A right-angle plug on a pump cable has a round shell and an elbow that must be drawn together without twisting the wires inside. This part does the drawing. Distances start at the shell's back rim.
- Shell: male thread M42 x 1, free for 7 mm ahead of the rim.
- Coupling ring: the part's front face, 7 mm ahead of the rim, keeps it on the shell. The ring's lip has a 42.2 mm bore and lies in a recess 51.5 mm across and 1 mm deep. The ring must still turn.
- Elbow: 39 mm collar, with a snap ring 37.4 x 40.6 x 1.2 whose back face lies 4.7 mm behind the rim. The part goes on over the collar before the snap ring is fitted.
- Load: 100 N along the cable, square to the plug's axis and 55.5 mm behind the rim.
- At most 40 g; 2,000 a year.
- Cleanroom air, 0 to 60 C, wiped with isopropyl alcohol.

All its working faces are round about one axis, so the nut is turned, in aluminium with nickel plating. Its 8.7 cm³ weigh 23 g; brass would weigh about 74 g, over the limit.

An inner lip with a 39.2 mm bore slides over the elbow's collar and pushes on the snap ring. The nut can therefore spin while the elbow stands still. The cable's pull tips the elbow about the collar's edge, which asks 100 x 55.5 / 19.5 = 285 N of the lip. The lip is 2.8 mm thick. Even if a quarter of its circumference took all of that, the shear would be 285 / 93 = 3 MPa.

The thread is 9 mm long and covers the 7 mm that the shell offers. Behind it a 42.5 mm relief lets the threading tool run out. The 50 mm outside enters the coupling ring's recess with 0.75 mm to spare all round, and the front face covers the ring's lip.

CAD program (OpenSCAD, mm):

```openscad
// Elbow nut. z runs from the shell toward the elbow; the shell's back rim is at z = 31.

$fn = 180;

RUN = 0.2;
EDGE = 0.5;
SHELL_THREAD = 42;
NUT_D = 50;
NUT_Z = 24;
NUT_END = 38.5;
NUT_RELIEF = 33;
SNAP_Z = 34.5;
SNAP_T = 1.2;
COLLAR_D = 39;
NUT_CHAMFER = 1;

module nut() {
    thread_r = SHELL_THREAD / 2;
    relief_r = (SHELL_THREAD + EDGE) / 2;
    collar_r = (COLLAR_D + RUN) / 2;
    relief_end = SNAP_Z + SNAP_T;

    rotate_extrude()
        polygon([
            // Outside, with a chamfer at each end
            [NUT_D / 2 - EDGE, NUT_Z],
            [NUT_D / 2, NUT_Z + EDGE],
            [NUT_D / 2, NUT_END - NUT_CHAMFER],
            [NUT_D / 2 - NUT_CHAMFER, NUT_END],
            // Collar bore, relief and thread bore
            [collar_r, NUT_END],
            [collar_r, relief_end],
            [relief_r, relief_end],
            [relief_r, NUT_RELIEF],
            [thread_r, NUT_RELIEF],
            [thread_r, NUT_Z]
        ]);
}

nut();
```
